Two of these hang a fixed 30 mm front axle below the steel turntable of an indoor cart, so 600 are needed a year. The axle's centre is 62.5 mm above the floor and the turntable's underside 156 mm. Each stands with its middle 95 mm from the steering axis, across the axle; the wheels, 125 mm in diameter, begin 130 mm out. Cross ribs under the turntable leave from 100 mm ahead of the axle to 85 mm behind it. One side may have to carry 1,000 N, and scrubbing in a tight turn adds 300 N sideways at the floor. Door thresholds pass beneath.

The sideways force sets the shape. At the turntable, 300 N acting 156 mm below makes 47 N m, which bends the plate across its thickness. At the axle it is 19 N m. So the plate is a trapezium, 130 mm wide at the top and 60 mm at the foot.

With 10 mm of S235 this gives 22 MPa at the top and 24 MPa in the 47 mm beside the axle's hole. The wheel's weight may add as much again, which still suits a fillet weld that is jolted at every threshold. The wide top also gives the weld its length, and stays 20 mm clear of the nearer rib.

The foot ends 32.5 mm above the floor, with corners of 20 mm radius. The axle's hole is 0.35 mm larger than the axle, which slides through both plates and is then welded.

The plate is flat and symmetrical, so one laser cutting serves both sides.

CAD program (build123d, mm):

```python
"""Axle plate."""

from build123d import *

TABLE_TOP = 166
TABLE_T = 10
TABLE_Z = TABLE_TOP - TABLE_T
FRONT_WHEEL_D = 125
AXLE_PLATE_T = 10
FRONT_AXLE_D = 30
WELD_PLAY = 0.35


def holes(d, spots):
    """Round holes in the open sketch."""
    with Locations(*spots):
        Circle(d / 2, mode=Mode.SUBTRACT)


with BuildPart() as plate:
    with BuildSketch() as plan:
        Polygon((-30, FRONT_WHEEL_D / 2 - 30), (30, FRONT_WHEEL_D / 2 - 30), (65, TABLE_Z), (-65, TABLE_Z), align=None)
        fillet(plan.vertices().group_by(Axis.Y)[0], 20)
        holes(FRONT_AXLE_D + WELD_PLAY, [(0, FRONT_WHEEL_D / 2)])
    extrude(amount=AXLE_PLATE_T)

result = plate.part
```
